- Outer shell and five of the ten stator poles of one phase in a 15 mm stepper motor. Two per motor, 400,000 a year.
- Datum: closed end's outer face, z toward the open rim; angles anticlockwise from the terminals, seen from the rim.
- Rotor: ten-pole magnet, 7 mm across, with a 0.2 mm air gap.
- Coil former: radius 4.25 to 6.95, z = 0.6 to 4.4.
- Opposing pole plate: 14.04 mm across, 0.5 mm thick, flush with the rim at z = 4.9. It has a 2.9 mm wide lug at 180°, reaching radius 7.35. Its poles stand at 45° and every 72°.
- Terminal block: 7.1 mm wide at 0°, from z = 3.9; wires leave just below it.
- An identical shell meets the rim, turned over about the terminal direction. The two sets of poles must stand 18° apart.
- Closed end: flat on a steel wall in one half of the motor; in the other, an end cover's bosses reach radius 4.89, midway between the poles.
- Flux: about 7 µWb.

One piece should carry the flux from the shell into the poles, so the can is drawn from 0.5 mm soft steel and its claws are raised from its own floor. The strip comes zinc coated on both faces.

- Five claws curve to a radius of 3.7 mm, which gives the 0.2 mm gap. They start at 9°, so two like cans rim to rim stand 18° apart.
- Each claw tapers from 2.4 to 0.8 mm and stands 3.5 mm high, leaving room for the opposing poles. Laid flat, it ends about 1 mm from the centre, so five fit in the floor.
- The roots carry 7 µWb through 5 × 2.4 × 0.5 = 6 mm², about 1.2 T.
- The floor opens to a 4.9 mm radius between the claws, where the cover's bosses centre with 0.01 mm to spare.
- The 14 mm inside holds the pole plate 0.04 mm tight.
- An opening 7.2 mm wide from z = 2.6 passes the terminals and wires. A 3 mm notch takes the lug.
- Shallow weld craters mark the rim on both sides.

The part in build123d (millimetres):

```python
"""Can."""

from build123d import *

CAN_D, CAN_L, IRON, CAN_R = 15, 4.9, 0.5, 0.5
KEY_W, KEY_Z, OPENING_W, OPENING_Z = 3, 4.3, 7.2, 2.6
WELD_SPOTS, WELD_ARC = 8, 35
CLAWS, STEP_ANGLE = 5, 18
STATOR_R, CLAW_BEND_R, CLAW_ROOT, CLAW_TIP, CLAW_H = 3.7, 0.4, 2.4, 0.8, 3.5
RELIEF_R = 4.9
CAN_PHASE = STEP_ANGLE / 2  # like halves, rim to rim, stand one step apart
BOTTOM = (Align.CENTER, Align.CENTER, Align.MIN)


def claw_outline():
    """A tapered pole claw, as seen from the rotor"""
    with BuildSketch(Plane.YZ) as outline:
        Polygon((0, 0), (CLAW_ROOT / 2, 0), (CLAW_ROOT / 2, CLAW_BEND_R + IRON), (CLAW_TIP / 2, CLAW_H), (0, CLAW_H), align=None)
        mirror(about=Plane.YZ)
    return outline.sketch


def claw_ring(phase):
    """Five claws, raised from the edge of the floor's bore and curved round the rotor"""
    with BuildPart() as claw:
        with BuildSketch(Plane.YZ):
            with Locations((STATOR_R, 0)):
                RectangleRounded(CAN_D, CAN_D, CLAW_BEND_R + IRON, align=Align.MIN)
            with Locations((STATOR_R + IRON, IRON)):
                RectangleRounded(CAN_D, CAN_D, CLAW_BEND_R, align=Align.MIN, mode=Mode.SUBTRACT)
        revolve(axis=Axis.Z)
        extrude(claw_outline(), amount=RELIEF_R + 0.1, dir=(1, 0, 0), mode=Mode.INTERSECT)
    return [Rot(Z=phase + i * 360 / CLAWS) * claw.part for i in range(CLAWS)]


with BuildPart() as can:
    Cylinder(CAN_D / 2, CAN_L, align=BOTTOM)
    fillet(can.edges().sort_by(Axis.Z)[0], CAN_R + IRON)
    offset(amount=-IRON, openings=can.faces().sort_by(Axis.Z)[-1])
    Hole(RELIEF_R)
    add(claw_ring(CAN_PHASE))
    with Locations((CAN_D / 2, 0, OPENING_Z)):  # opening for the terminals
        Box(4, OPENING_W, CAN_L, align=BOTTOM, mode=Mode.SUBTRACT)
    with Locations((-CAN_D / 2, 0, KEY_Z)):  # notch for the opposing pole plate's lug
        Box(4, KEY_W, CAN_L, align=BOTTOM, mode=Mode.SUBTRACT)
    # craters that the laser leaves on the seam at assembly, drawn into the can's rim about 90° and -90°
    for side in (90, -90):
        with Locations((0, 0, CAN_L)), PolarLocations(CAN_D / 2 + 0.7, WELD_SPOTS, side - WELD_ARC / 2, WELD_ARC, endpoint=True):
            Sphere(0.82, mode=Mode.SUBTRACT)

result = can.part
```
